Two 4 mm plates form the sides of a crawler's track frame. Axles and blocks space them near the ground; this piece does so higher up, inside the chain loop.

Datum: the line through two M5 bolts that cross both plates, 88 mm apart.

- The plates' inner faces are 40 mm apart and must stay parallel.
- Wheel flanges come up to 22.5 mm below the bolt line, and sprocket teeth down to 24.5 mm above it.
- Lengthwise there is 35 mm free beyond each bolt.
- Two M4 x 6 button screws, with nuts beneath, go down through the top of this piece, midway between the plates: one 4 mm beyond the front bolt, the other 8 mm short of the rear one.
- A blow on the outer plate can push it lengthwise by 210 N against the inner one.
- Water and grit get everywhere; nothing may trap them.
- 40 a year, with the weight kept down.

A spacer between two parallel faces wants broad ends and little metal between them. Rectangular tube gives that straight from the saw: 40 mm wide to fill the gap, 20 mm high, with 2 mm walls. Centred on the bolts, it stays 12.5 mm above the wheel flanges and 14.5 mm below the sprocket.

It is 132 mm long, 16 mm past one bolt and 28 mm past the other, so each plate is backed along that whole length. A 210 N push shears the top and bottom walls at 210/(2 × 2 × 132) = 0.4 MPa, so thin walls are ample. The tube weighs about 80 g, where a solid bar would weigh 285 g.

Two 5.5 mm holes cross it for the bolts, and the top wall has two 4.5 mm holes for the M4 screws. The ends stay open, so water drains. 6063-T6 is a common alloy for such tube; the piece is drilled in a jig and powder coated.

CAD program (CadQuery, mm):

```python
"""Track beam."""

import cadquery as cq

CLEAR = {2.5: 2.9, 3: 3.4, 4: 4.5, 5: 5.5}
TRACK_GAP = 40
BEAM_X = (130, 262)
BEAM_H = 20
BEAM_WALL = 2
BEAM_BOLT_X = (146, 234)
BEAM_SCREW_X = (142, 226)

BEAM_L = BEAM_X[1] - BEAM_X[0]

beam = (
    cq.Workplane("YZ")
    .rect(TRACK_GAP, BEAM_H)
    .rect(TRACK_GAP - 2 * BEAM_WALL, BEAM_H - 2 * BEAM_WALL)
    .extrude(BEAM_L)
)

bolt_holes = (
    cq.Workplane("XZ")
    .pushPoints([(x - BEAM_X[0], 0) for x in BEAM_BOLT_X])
    .circle(CLEAR[5] / 2)
    .extrude(TRACK_GAP / 2, both=True)
)

screw_holes = (
    cq.Workplane("XY", origin=(0, 0, BEAM_H / 2))
    .pushPoints([(x - BEAM_X[0], 0) for x in BEAM_SCREW_X])
    .circle(CLEAR[4] / 2)
    .extrude(-BEAM_WALL)
)

result = beam.cut(bolt_holes).cut(screw_holes)
```
